A quadcopter flies on a ceiling tether. This part spreads the tether's pull to the four arms and shields the flight controller beneath it.

Datum: hub axis, nose at +y. Four posts with 6 mm ends stand on the diagonals, 44 mm out. M3 countersunk screws with 90° heads go down through them. At the centre sits an eye with a foot 18 mm long in x and 6 mm wide. Two M3 screws at (±6, 0) hold it from below.

The eye pulls up with 430 N when the cord catches the falling aircraft. The controller's top is 8 mm below the posts' ends. Its arming button at (7, -32) and lamp at (-10, -33) must be reached and seen from above.

Indoor use, 20 a year.

The pull enters at the centre and leaves at four posts, so the part is a cross. Its open bays leave the button and lamp free.

It is cut by laser from 4 mm aluminium 6061-T6, then drilled and countersunk. A flat profile needs no tooling.

The limbs are 10 mm wide with round ends, and meet in 13 mm radii. The weakest section runs along x through both eye screws. There the cross is 24.9 mm wide, less two 3.4 mm holes. Two posts on one side give 215 N × 31.1 mm = 6,690 N mm, and the section modulus is 18.1 × 4² / 6 = 48.3 mm³, so the stress is 138 MPa, half the yield of 276 MPa. In 3 mm sheet it would be about 246 MPa, too near yield for a safety part.

The 6.8 mm countersinks are 1.7 mm deep and leave a straight hole below the screw heads.

The model, in FreeCAD:

```python
"""Guard deck. A cross over the flight controller, which takes the tether's pull to the four arms."""

import math
import FreeCAD as App
import Part
from FreeCAD import Vector

ARM_AZIMUTHS = (45, 135, 225, 315)  # front right, front left, rear left, rear right
M3_CLEAR = 3.4
M3_SINK = 6.8
ROOT_INNER, ROOT_OUTER, ROOT_SIDE = 44, 65, 13
FEET = ((ROOT_OUTER, ROOT_SIDE), (ROOT_OUTER, -ROOT_SIDE))  # each arm's two outer screws; the deck uses only the inner one
ROOT_HOLES = ((ROOT_INNER, 0), *FEET)
DECK_T = 4
DECK_END_R = 5
DECK_WAIST = 16
EYE_SCREWS = ((-6, 0), (6, 0))


def polar(radius, angle):
    return radius * math.cos(math.radians(angle)), radius * math.sin(math.radians(angle))


def turned_about_z(point, angle):
    spot = App.Rotation(Vector(0, 0, 1), angle).multVec(Vector(*point, 0))
    return spot.x, spot.y


ROOT_SCREWS = [turned_about_z(hole, azimuth) for azimuth in ARM_AZIMUTHS for hole in ROOT_HOLES]
POSTS = ROOT_SCREWS[::3]

edges = []
for azimuth in ARM_AZIMUTHS:
    right, left = (turned_about_z((ROOT_INNER, side * DECK_END_R), azimuth) for side in (-1, 1))
    tip = polar(ROOT_INNER + DECK_END_R, azimuth)
    edges.append(Part.Arc(Vector(*right, 0), Vector(*tip, 0), Vector(*left, 0)).toShape())
    bay = DECK_WAIST + 2
    start = turned_about_z((bay, DECK_END_R), azimuth)
    end = turned_about_z((bay, -DECK_END_R), azimuth + 90)
    middle = polar(bay * math.sqrt(2) - (bay - DECK_END_R), azimuth + 45)
    edges.append(Part.LineSegment(Vector(*left, 0), Vector(*start, 0)).toShape())
    edges.append(Part.Arc(Vector(*start, 0), Vector(*middle, 0), Vector(*end, 0)).toShape())
    edges.append(Part.LineSegment(Vector(*end, 0), Vector(*turned_about_z(right, 90), 0)).toShape())

deck = Part.Face(Part.Wire(edges)).extrude(Vector(0, 0, DECK_T))

for x, y in (*POSTS, *EYE_SCREWS):
    deck = deck.cut(Part.makeCylinder(M3_CLEAR / 2, DECK_T + 2, Vector(x, y, -1)))

sink_depth = (M3_SINK - M3_CLEAR) / 2  # 90 degree countersink
for x, y in POSTS:
    deck = deck.cut(Part.makeCone(M3_CLEAR / 2, M3_SINK / 2, sink_depth, Vector(x, y, DECK_T - sink_depth)))

result = deck
Part.show(result)
```
